We need the load face of an indoor transport robot, its upper surface 383 mm above the ground, on which 60 kg is bolted down or simply set in the middle. With x forward from the axle and y left from the centreline, it rests at height 379 on two bars, y ±107 to ±140, x ±215, with M6 threads for the load every 50 mm from x -200 to 200 at y ±125, and M4 threads at x ±25 and ±175. The skins round it end at y ±214, and in bowed edges at x 309 and -305. It also takes two M8 antenna studs at x -186, y ±155, an operator panel of 88 × 206 centred at x -238 with M4 screws at x -261.5 and -214.5, y ±97.5, and a flush cover over x ±85, y 148 to 212, with two ears 20 wide reaching in to y 115. Volume is 800 a year.

Bolted loads go straight through 6.6 mm holes into the bars, so the plate is only clamped there. The harder case is 60 kg set down in the middle of the 214 mm between the bars. As a point load that is 590 × 0.214 / 4 = 32 N m. Over a strip as wide as the span, 4 mm sheet sees about 55 MPa and sags about 1.5 mm, which 5052-H32 bears well.

Four millimetres also takes countersunk M4 heads flush, so nothing lifts the load, and gives over five turns of thread for the panel's screws.

The outline follows the skins with a 2 mm gap, which makes it about 610 × 424 mm. Only at the four corners, beyond x ±176, does it step in by 2 to 3 mm, which leaves about 5 mm beside the last 10 to 14 mm of the side skins. The panel covers a 72 × 184 mm opening and rests on the rim round it. The cut-out for the cover is 0.5 mm larger all round, and the cover's ears fall between two payload holes. The plate is laser-cut, drilled, tapped and powder-coated.

CAD program (build123d, mm):

```python
"""Top plate."""

import math
from typing import NamedTuple
from build123d import *

TOP = 383
SKIRT = 45
LIP_Y, LIP, SEAM = 214, 20, 2  # inner edge of the side skins' lips, width of the end skins' lips, gap between skins
EDGE_R = 5
CREASE_R = 45
FRONT_SEAM = ((195, SKIRT), (227, 205), (186, TOP))  # (x, z) on the side skins' bowed ends
REAR_SEAM = ((-206, SKIRT), (-235, 192), (-190, TOP))
WAIST, BOW = 198, 950  # the ends reach furthest at this height, and are bowed to this radius
TUCK_Y, TUCK_DRAFT = 231, 1.5  # the end skins tuck under the side skins without a step
FRONT = dict(way=1, nose=347, axis=25, crease=35.5, corner=5, end=176, tuck=TUCK_Y)
REAR = dict(way=-1, nose=343, axis=10, crease=29, corner=18, end=182, tuck=TUCK_Y)
ANTENNA = (-186, 155)
THIN = 2
TOP_T = 4
PAYLOAD_Y = 125
PAYLOAD_PITCH = 50
PORT, PORT_EAR, PORT_GAP = (85, 148), (20, 115), 0.5  # the cover in the top over the payload's sockets: half length, inner edge; width and tip of its ears
PANEL, PANEL_X, PANEL_OPENING = (88, 206), -238, (72, 184)
PITCH = {3: 0.5, 4: 0.7, 5: 0.8, 6: 1, 8: 1.25}
CLEARANCE = {2.9: 3.4, 3: 3.4, 4: 4.5, 5: 5.5, 6: 6.6, 8: 9}
UP = (0, 0, 1)
SIDES = (1, -1)  # left, right
ON_END = (Align.CENTER, Align.CENTER, Align.MIN)


def tan(degrees):
    return math.tan(math.radians(degrees))


def polar(radius, degrees, about=(0, 0)):
    return (about[0] + radius * math.cos(math.radians(degrees)), about[1] + radius * math.sin(math.radians(degrees)))


def seam_x(way, z):
    """How far the side skin reaches toward that end at height z."""
    arc = Edge.make_three_point_arc(*(FRONT_SEAM if way > 0 else REAR_SEAM))
    return way * arc.arc_center.X + math.sqrt(arc.radius**2 - (z - arc.arc_center.Y) ** 2)


def bow_radius(end, z):
    return end["nose"] - end["axis"] - BOW + math.sqrt(BOW**2 - (z - WAIST) ** 2)


class Screws(NamedTuple):
    """A set of like screws; grip: from under the head to where the tapped piece begins."""
    standard: str
    size: float
    length: float
    grip: float
    places: list

    @property
    def depth(self):
        return math.ceil(self.length - self.grip + 2 * PITCH[self.size])

    def first(self, count):
        return self._replace(places=self.places[:count])

    def at(self, frames):
        return self._replace(places=[frame * place for frame in frames for place in self.places])

    def within(self, frame):
        return self.at([frame.inverse()])


def facing(way, points):
    return [Location(Plane(point, z_dir=way)) for point in points]


def both(way, points):
    """Places on the left, then their mirror images."""
    return [place for s in SIDES for place in facing((way[0], s * way[1], way[2]), [(x, s * y, z) for x, y, z in points])]


def corners(size, margin):
    return [(a * (size[0] / 2 - margin), b * (size[1] / 2 - margin)) for a in SIDES for b in SIDES]


PANEL_AT = Pos(PANEL_X, 0, TOP + THIN)
TOP_SCREWS = Screws("ISO10642", 4, 12, TOP_T, both(UP, [(x, PAYLOAD_Y, TOP) for x in (-175, -25, 25, 175)]))
PAYLOAD_HOLES = Screws("ISO4762", 6, 12, TOP_T, both(UP, [(k * PAYLOAD_PITCH, PAYLOAD_Y, TOP) for k in range(-4, 5)]))  # M6 on a 50 pitch, for the user's load
PANEL_SCREWS = Screws("ISO7380", 4, 8, THIN, facing(UP, [(x, y, 0) for x, y in corners((PANEL[0] - 30, PANEL[1]), 5.5)])).at([PANEL_AT])


def bore(places, d, top, bottom):
    """Round holes from top to bottom, measured along each place's z."""
    with Locations(*[place * Pos(0, 0, min(top, bottom)) for place in places]):
        Cylinder(d / 2, abs(top - bottom), align=ON_END, mode=Mode.SUBTRACT)


def clear(*sets):
    for screws in sets:
        bore(screws.places, CLEARANCE[screws.size], 0.5, -screws.grip - 0.5)
        if screws.standard == "ISO10642":
            head = 1.12 * screws.size
            with Locations(*[place * Pos(0, 0, 0.5 - head) for place in screws.places]):
                Cone(0.5, head + 0.5, head, align=ON_END, mode=Mode.SUBTRACT)


def tap_through(*sets, thickness):
    for screws in sets:
        bore(screws.places, screws.size, 0.5 - screws.grip, -screws.grip - thickness - 0.5)


def flat_plan(end, z, inset):
    return plan(end, z, inset, 260, 8).moved(Pos(0, 0, -z))


def plan(end, z, inset=0, back=30, corner_r=EDGE_R):
    """An end skin's outline at height z: a bow, a facet each side of it, and the two straight tucks."""
    way, radius = end["way"], bow_radius(end, z)
    crease, corner = Vector(polar(radius, end["crease"], (end["axis"], 0))), Vector(seam_x(way, z) + end["corner"], end["tuck"])
    along = (corner - crease).normalized()
    start = crease + Vector(-along.Y, along.X) * inset
    reach = (start - Vector(end["axis"], 0)).dot(along)
    crease = start - along * (math.sqrt(reach**2 - (start - Vector(end["axis"], 0)).length ** 2 + (radius - inset) ** 2) + reach)
    corner = start + along * ((end["tuck"] - inset - start.Y) / along.Y)
    tail = Vector(end["end"] - back, corner.Y + (corner.X - end["end"] + back) * tan(TUCK_DRAFT))
    left = [(way * p.X, p.Y) for p in (crease, corner, tail)]
    right = [(x, -y) for x, y in left]
    with BuildSketch(Plane.XY.offset(z)) as outline:
        with BuildLine():
            ThreePointArc(right[0], (way * (end["axis"] + radius - inset), 0), left[0])
            Polyline(*left, *right[::-1])
        make_face()
        for spot, round_r in ((crease, CREASE_R - inset), (corner, corner_r)):
            fillet(outline.vertices().filter_by(lambda v: abs(v.X - way * spot.X) < 0.01), round_r)
    return outline.sketch


ANTENNAS = both(UP, [(*ANTENNA, TOP)])


def port_outline(grow):
    (half, inner), (ear, tip), edge = PORT, PORT_EAR, LIP_Y - SEAM + grow
    with BuildSketch() as outline:
        side = [(half + grow, edge), (half + grow, tip - grow), (half - ear - grow, tip - grow), (half - ear - grow, inner - grow)]
        Polygon(*side, *[(-x, y) for x, y in side[::-1]], align=None)
        fillet(outline.vertices().filter_by_position(Axis.Y, 0, inner), 5)
    return outline.sketch


with BuildPart() as plate:
    with BuildSketch(Plane.XY.offset(TOP - TOP_T)):
        add(flat_plan(FRONT, TOP, LIP + SEAM))
        add(flat_plan(REAR, TOP, LIP + SEAM))
        Rectangle(2 * FRONT_SEAM[2][0] - 20, 2 * (LIP_Y - SEAM))
        Rectangle(800, 2 * (LIP_Y - SEAM), mode=Mode.INTERSECT)
        with Locations((PANEL_X, 0)):
            RectangleRounded(*PANEL_OPENING, 5, mode=Mode.SUBTRACT)
        add(port_outline(PORT_GAP), mode=Mode.SUBTRACT)
    extrude(amount=TOP_T)
    bore(ANTENNAS, 8.5, 0, -TOP_T)
    clear(TOP_SCREWS, PAYLOAD_HOLES)
    tap_through(PANEL_SCREWS, thickness=TOP_T)

result = plate.part
```
